A robot finger's first joint turns on this part, which also anchors the spring that straightens the finger. From the joint's middle plane, a nylon tongue reaches to ±2.1 mm and has a 2.0 mm hole in which the part must stay fixed; the finger's resin fork turns on it with cheeks from 2.3 to 3.9 mm on each side, bored 2.15 mm on one and 2.75 mm on the other, and outside the wider hole lie a coil of 0.3 mm wire, whose straight end crosses the axis, and a cap 2.4 mm thick with a 2.9 mm hole. Pushing a straight finger back with 150 N, 50 mm from the joint and against a stop about 3.4 mm behind its axis, loads the joint with about 2200 N; six are needed a year.

Each fork cheek takes half the load, 1100 N, about 1 mm outside the tongue. On a 2.04 mm shank that bends with 1100 N mm / 0.83 mm³ = 1325 MPa, too much for soft stainless steel, so I turn the pin from 42CrMo4. As usually tempered, that too yields, at about 900 MPa, so the pin is hardened and tempered at about 200 °C, which brings it to some 1600 MPa. It is turned and slotted while soft, and its shank is ground to size after hardening.

A hard pin alone is not enough: it presses on the tongue with 2200 / (4.2 × 2.04) = 257 MPa and on the far cheek with 1100 / (1.6 × 2.04) = 337 MPa, several times what nylon or resin stands. I therefore ask the designers of tongue and fork to make both of aluminium 7075-T6, which yields at about 500 MPa; the joint bears the load only with both. The tongue's hole is then to be reamed to 2.03 mm, since metal does not give by 0.04 mm as nylon does, and the pin is drawn for that hole.

The shank is 0.01 mm larger than the tongue's reamed hole, and is pressed through it. It is 6 mm long, from the far cheek's outer face to the tongue's near face, where a shoulder stops it. The depth thus needs no gauge.

Beyond the shoulder the pin is 2.6 mm thick and carries the near cheek. It ends 0.2 mm below the cap's outer face, at 10 mm overall. A slot 0.5 mm wide and 2.4 mm deep in that end holds the spring's wire. Since the pin is fast in the tongue, the spring works between tongue and finger.

The part in FreeCAD (millimetres):

```python
"""Knuckle pin, of 42CrMo4 that is hardened and tempered at about 200 °C."""

import FreeCAD as App
import Part
from FreeCAD import Vector

EDGE = 0.2
WIRED_D, WIRED_TONGUES = 9.4, (4.2, 3.2, 3.2)
SIDE_FLAT = 0.8
PIN_HOLE = 2.03  # reamed in the aluminium tongue
PIN_HEAD = 2.6
PIN_LENGTH = 10
PIN_SLOT = 0.5
HINGE_PRESS = 0.01
CAP_T = 2.4


def slab(xs, ys, zs):
    """A box between two values on each axis."""
    return Part.makeBox(*(abs(b - a) for a, b in (xs, ys, zs)), Vector(min(xs), min(ys), min(zs)))


def turn(profile):
    """Revolves a closed profile of (diameter, z) about z."""
    points = [Vector(d / 2, 0, z) for d, z in profile]
    face = Part.Face(Part.makePolygon(points + points[:1]))
    return face.revolve(Vector(0, 0, 0), Vector(0, 0, 1), 360)


def pin_profile(joint):
    """From the tip of a hinge pin: the shank that is pressed through the tongue, the shoulder that stops on it, and the head."""
    shank, shoulder = PIN_HOLE + HINGE_PRESS, WIRED_D / 2 - SIDE_FLAT + WIRED_TONGUES[joint] / 2
    return [(shank - 2 * EDGE, 0), (shank, EDGE), (shank, shoulder), (PIN_HEAD, shoulder), (PIN_HEAD, PIN_LENGTH - EDGE), (PIN_HEAD - 2 * EDGE, PIN_LENGTH)]


def make_hinge_pin(joint):
    pin = turn([(0, 0), *pin_profile(joint), (0, PIN_LENGTH)])
    slot = slab((-PIN_HEAD, PIN_HEAD), (-PIN_SLOT / 2, PIN_SLOT / 2), (PIN_LENGTH - CAP_T, PIN_LENGTH))
    return pin.cut(slot)


result = make_hinge_pin(0)
Part.show(result)
```
